This side member carries one guide rail of a moving bridge. Datum: rail axis x = 0, x towards the machine's middle, y rear, in mm.

- Rail on top: 12 wide, 350 long, centred at y = 12, M3 holes every 25. It must be held straight. Load 25 N.
- Bar beneath: x 10 to 30, y ±220; M5 at (20, ±158).
- Cross members beneath: M5 button screws, heads 2.75 high, at (2, ±229); 4 mm dowels, 5 proud, at (25, ±229).
- Posts on top: M4 screws from below at (26.8, ±197) and (26.8, ±208).
- Rubber stops on top: M4 at (-12.5, -160.4) and (-12.5, 184.4).
- Belt tensioner on top: M4 at (-8.3, -194), (-18.3, -232.8) and (10.8, -232.8). Its foot covers x -24 to 17 in front of y = -226.8.
- Cover: inside faces at x = -36.8 and y = -238.8; its rear edge stands on this part at y 238.8 to 240.
- 100 a year.

Everything here depends on one straight line, the rail's. I mill a seat 1 mm deep and 12.1 mm wide into an aluminium flat, so a shoulder holds the rail straight. The seat leaves 0.1 mm of play, so the rail is pushed against one shoulder while its screws are tightened. Seat and rail holes are cut in one set-up. The seat's ends are rounded to 4.5 mm, which a cutter leaves anyway, and it runs past both rail ends.

The flat is 8 mm thick. That leaves 7 mm of thread under the rail for M3. Eight of the rail's fourteen holes are used, which is plenty for 25 N.

The plate is 70 mm wide and stops at y = -238.5, just inside the cover, but runs to 240 at the rear to carry the cover's edge.

The post screws are countersunk from below, because the bar lies against that face. The cross members' screws sit in counterbores 3 mm deep, since the tensioner's foot covers the front one. The dowel holes are reamed 0.03 mm over size, so the plate drops on by hand while the cross members' other screws are still slack. The two dowels stand 458 mm apart in separate members, and the holes forgive only about 0.03 mm of error in that.

The part in FreeCAD (millimetres):

```python
"""Left deck."""

import FreeCAD as App
import Part
from FreeCAD import Vector

LEFT = -1
BOTH = (-1, 1)
SHEET_T = 1.2  # thickness of the covers
LEAD_IN = 0.4
DOWEL_D = 4
DOWEL_PLAY = 0.03
Y_RANGE = (-90, 210)
BASE_Y = 237
SILL_W = 16
SILL_Y = BASE_Y - SILL_W / 2
OPENING = 460
RAIL_X = 266
DECK_T, DECK_IN, DECK_OUT, DECK_Y = 8, -35, 35, (-238.5, 240)
DECK_BOLT_U, DECK_BOLT_Y = -20, 158
SILL_BOLT_U = -2
SILL_DOWEL_U = -25
RAIL_SEAT, Y_RAIL_L, Y_RAIL_Y = 1, 350, 12
BUFFER_D = 10
BUFFER_U = 12.5
POST_T = 16
POST_FOOT_Y = (-28, -17)
POST_X = OPENING / 2 + SHEET_T + POST_T / 2
RAIL_12 = {"w": 12, "pitch": 25, "block_l": 34.7}
IDLER_W = 8.5
SPACER_L = 4.5
BRIDGE_Y = -48
SHAFT_Y = 225
Y_BELT_U, Y_CENTRES = 23, 430
Y_BELT_X = LEFT * (RAIL_X + Y_BELT_U)
IDLER_BLOCK_T = 12
IDLER_LOCK_Y = 11
TENSION_T = 12
TENSION_FOOT_X = (-10, 19)
JACK_X = Y_BELT_X - LEFT * (IDLER_W / 2 + SPACER_L + IDLER_BLOCK_T / 2)
COVER_Y = 240
METRIC = {4: {"clear": 4.5, "counterbore": 8}, 5: {"clear": 5.5, "counterbore": 10}}
SUNK_HEAD = 2.24  # ISO 10642, times the thread
WAYS = {"+Z": Vector(0, 0, 1), "-Z": Vector(0, 0, -1)}


def drill(kind, size, face, level, points, depth, recess=0):
    d = METRIC[size]["clear"] if kind in ("clear", "sunk", "counterbored") else size
    rim = {"sunk": SUNK_HEAD * size, "reamed": d + 2 * LEAD_IN}.get(kind) if kind in ("sunk", "reamed") else None
    inward = WAYS[face] * -1
    tools = []
    for x, y in points:
        mouth = Vector(x, y, level)
        tools.append(Part.makeCylinder(d / 2, depth, mouth, inward))
        if kind == "counterbored":
            tools.append(Part.makeCylinder(METRIC[size]["counterbore"] / 2, recess, mouth, inward))
        if rim:
            tools.append(Part.makeCone(rim / 2, d / 2, (rim - d) / 2, mouth, inward))
    return tools


def about(width, middle=0):
    return middle - width / 2, middle + width / 2


def rail_holes(rail, length):
    count = int((length - 10) // rail["pitch"]) + 1
    return [(k - (count - 1) / 2) * rail["pitch"] for k in range(count)]


side = LEFT
TENSION_Y = -COVER_Y + SHEET_T + TENSION_T / 2
IDLER_Y = SHAFT_Y - Y_CENTRES
TRUCK_END_Y = {e: BRIDGE_Y + travel + e * RAIL_12["block_l"] / 2 for e, travel in zip(BOTH, Y_RANGE)}
Y_RAIL_SCREWS = [Y_RAIL_Y + rail_holes(RAIL_12, Y_RAIL_L)[k] for k in (0, 2, 3, 5, 7, 9, 11, 13)]
DECK_HOLES = {
    "bar": ("clear", 5, "+Z", DECK_T, [(side * DECK_BOLT_U, e * DECK_BOLT_Y) for e in BOTH], DECK_T),
    "sill": ("counterbored", 5, "+Z", DECK_T, [(side * SILL_BOLT_U, e * SILL_Y) for e in BOTH], DECK_T, 3),
    "dowels": ("reamed", DOWEL_D + DOWEL_PLAY, "+Z", DECK_T, [(side * SILL_DOWEL_U, e * SILL_Y) for e in BOTH], DECK_T),
    "posts": ("sunk", 4, "-Z", 0, [(side * (POST_X - RAIL_X), e * (SHAFT_Y + y)) for e in BOTH for y in POST_FOOT_Y], DECK_T),
    "rail": ("tapped through", 3, "+Z", DECK_T - RAIL_SEAT, [(0, y) for y in Y_RAIL_SCREWS], DECK_T - RAIL_SEAT),
    "buffers": ("tapped through", 4, "+Z", DECK_T, [(side * BUFFER_U, TRUCK_END_Y[e] + e * BUFFER_D / 2) for e in BOTH], DECK_T),
    "tensioner": ("tapped through", 4, "+Z", DECK_T,
                  [(JACK_X - side * RAIL_X + x, y) for x, y in [(0, IDLER_Y + IDLER_LOCK_Y), *[(x, TENSION_Y) for x in TENSION_FOOT_X]]], DECK_T)}

plate = Part.makeBox(DECK_OUT - DECK_IN, DECK_Y[1] - DECK_Y[0], DECK_T, Vector(side * DECK_OUT, DECK_Y[0], 0))

xs, ys = about(RAIL_12["w"] + 0.1), about(Y_RAIL_L + 9, Y_RAIL_Y)
seat = Part.makeBox(xs[1] - xs[0], ys[1] - ys[0], RAIL_SEAT, Vector(xs[0], ys[0], DECK_T - RAIL_SEAT))
seat = seat.makeFillet(4.5, [e for e in seat.Edges if e.BoundBox.ZLength > RAIL_SEAT / 2])
plate = plate.cut(seat)

for row in DECK_HOLES.values():
    plate = plate.cut(drill(*row))

result = plate
Part.show(result)
```
